You're designing the fixed housing of a drone's propeller motor. Heights are along the motor's axis, from the axis of the arm tube below.

It stands on a flat mount at 27 mm, whose 4.3 mm holes are at (±10, ±27), x outward along the arm. Two 12 x 28 x 8 bearings sit at 32 to 40 and 60 to 68; a wave washer, 1.7 mm high when fitted, goes under the upper one. The wound stator has a 34.04 mm bore and stands from 43 to 71. Outside it turns a 91 mm magnet ring whose lower edge is at 43. Three leads in 6.5 mm rubber sleeves enter from the arm's inboard side at 37.4 high, at y = -7.5, 0 and 7.5.

The propeller pulls the shaft up with 215 N, and the stator reacts 9.4 N m. A fan in the rotor sucks air through from below, with some spray in it. 2,400 a year.

Cast and then turned: die-casting in A380 gives the dish, boss and vents cheaply at this number, and turning gives the bearings their fits.

The 34 mm boss leaves 3 mm of wall round the upper bearing. The lower seat is 27.99 mm, a light press, and ends in a shoulder at 40. The propeller's pull runs up against that shoulder. The upper seat is 28.01 mm, so that ring slides and the wave washer can preload both bearings.

The stator sits on a step at 43 and is bonded over 25 mm of the boss. The 9.4 N m shears that bond by only 9,400 / 17 / 2,670 = 0.2 MPa. The floor is 3 mm thick, with bosses that give the M4 screws more thread. Four 15 mm vents feed the fan. The 95 mm rim rises to 42, just 1 mm under the magnet ring, and has the three lead holes in its inboard side.

The model, in build123d:

```python
"""Stator carrier. With stock: the casting, which has that much more on the turned faces, and draft there."""

import math
from collections import namedtuple
from build123d import *

DRAFT = 1
MOUNT_TOP = 27
CARRIER_SCREWS, CARRIER_BOSS = [(x, y) for x in (-10, 10) for y in (-27, 27)], 36  # from below, beside the tube
CARRIER_D, CARRIER_FLOOR, CARRIER_RIM = 95, 30, 42
BOSS_D, BOSS_TOP = 34, 68
BEARING, BEARING_Z = (12, 28, 8), (32, 60)  # sealed 6001 with C3 play
BEARING_SEAT, FLOAT_SEAT = 27.99, 28.01  # the lower one takes the thrust in an M7 seat; the upper one slides in an H7 seat
WAVE_FITTED = 1.7
STATOR_Z = (43, 71)
PHASE_Y = (-7.5, 0, 7.5)
PHASE_Z = 37.4
PHASE_HOLE = 6.5
X, Y, Z = Vector(1, 0, 0), Vector(0, 1, 0), Vector(0, 0, 1)
CUT = Mode.SUBTRACT
PITCHES = {3: 0.5, 4: 0.7, 5: 0.8, 6: 1, 10: 1.5}


def turned(profile, along=Z, at=(0, 0, 0), mode=Mode.ADD):
    """Revolves a profile of (radius, distance along the axis)."""
    along = along.normalized()
    side = (Z.cross(along) if abs(along.Z) < 0.9 else Y.cross(along)).normalized()
    section = Face(Wire.make_polygon([Vector(at) + side * r + along * h for r, h in profile]))
    return revolve(section, Axis(at, along), mode=mode)


def post(at, along, d, length, draft=0, mode=Mode.ADD):
    """A round boss or hole that narrows by its draft."""
    return turned([(0, 0), (d / 2, 0), (d / 2 - length * math.tan(math.radians(draft)), length), (0, length)], along, at, mode)


Drilled = namedtuple("Drilled", "at along d depth tap tap_depth ream", defaults=(0, 0, 0))


def tapped(at, along, size, depth, drill_depth=None):
    return Drilled(at, along, size - PITCHES[size], drill_depth or round(depth + 1.7 * PITCHES[size], 1), size, depth)


def drill(holes):
    cuts = []
    for hole in holes:
        r = (hole.ream or hole.d) / 2
        steps = [(hole.tap / 2, hole.tap_depth), (r, hole.tap_depth)][:1 + (hole.depth > hole.tap_depth)] if hole.tap else []
        floor = [(r, hole.depth)] if hole.depth > hole.tap_depth else []
        cuts.append(turned([(0, 0), (hole.tap / 2 or r, 0), *steps, *floor, (0, hole.depth)], hole.along, hole.at, Mode.PRIVATE))
    if cuts:
        add(cuts, mode=CUT)


def on_arm(r, side, angle):
    return tuple((Rot(0, 0, angle) * Pos(r, side)).position)[:2]


CARRIER_HOLES = [*[Drilled((-CARRIER_D / 2, y, PHASE_Z), X, PHASE_HOLE, 5) for y in PHASE_Y], *[tapped((x, y, MOUNT_TOP), Z, 4, CARRIER_BOSS - MOUNT_TOP + 1.6) for x, y in CARRIER_SCREWS]]
CARRIER_VENTS = [on_arm(32, 0, a + s * 22) for a in (0, 180) for s in (-1, 1)]
BEARING_SHOULDER = 24.5
stock = 0
holes = CARRIER_HOLES

r, seat, upper, lean = CARRIER_D / 2, BEARING_SEAT / 2 - stock, FLOAT_SEAT / 2 - stock, 0.4 * stock
low, high = BEARING_Z[0] + BEARING[2] - stock, BEARING_Z[1] - WAVE_FITTED + stock
with BuildPart() as part:
    turned([(seat + lean, MOUNT_TOP - stock), (r - 3.3 - stock / 2, MOUNT_TOP - stock), (r - 0.3, 33), (r, CARRIER_RIM), (r - 2.2, CARRIER_RIM), (r - 2.6, 34), (r - 5, CARRIER_FLOOR),
            (20, CARRIER_FLOOR), (19, CARRIER_FLOOR + 1), (18.7, STATOR_Z[0] + stock), (BOSS_D / 2 + stock + lean, STATOR_Z[0] + stock), (BOSS_D / 2 + stock, BOSS_TOP + stock),
            (upper + lean, BOSS_TOP + stock), (upper, high), (BEARING_SHOULDER / 2 - stock + lean, high), (BEARING_SHOULDER / 2 - stock, low), (seat, low)])
    for x, y in CARRIER_SCREWS:
        post((x, y, CARRIER_FLOOR), Z, 8.6, CARRIER_BOSS - CARRIER_FLOOR, 2)
    for x, y in CARRIER_VENTS:
        post((x, y, MOUNT_TOP - 1), Z, 15, 4.5, -DRAFT, CUT)
    if not stock:
        for z, way, mouth in ((MOUNT_TOP, Z, seat), (BOSS_TOP, -Z, upper)):
            turned([(0, 0), (mouth + 0.4, 0), (mouth, 0.4), (0, 0.4)], way, (0, 0, z), CUT)
    drill(holes)

result = part.part
```
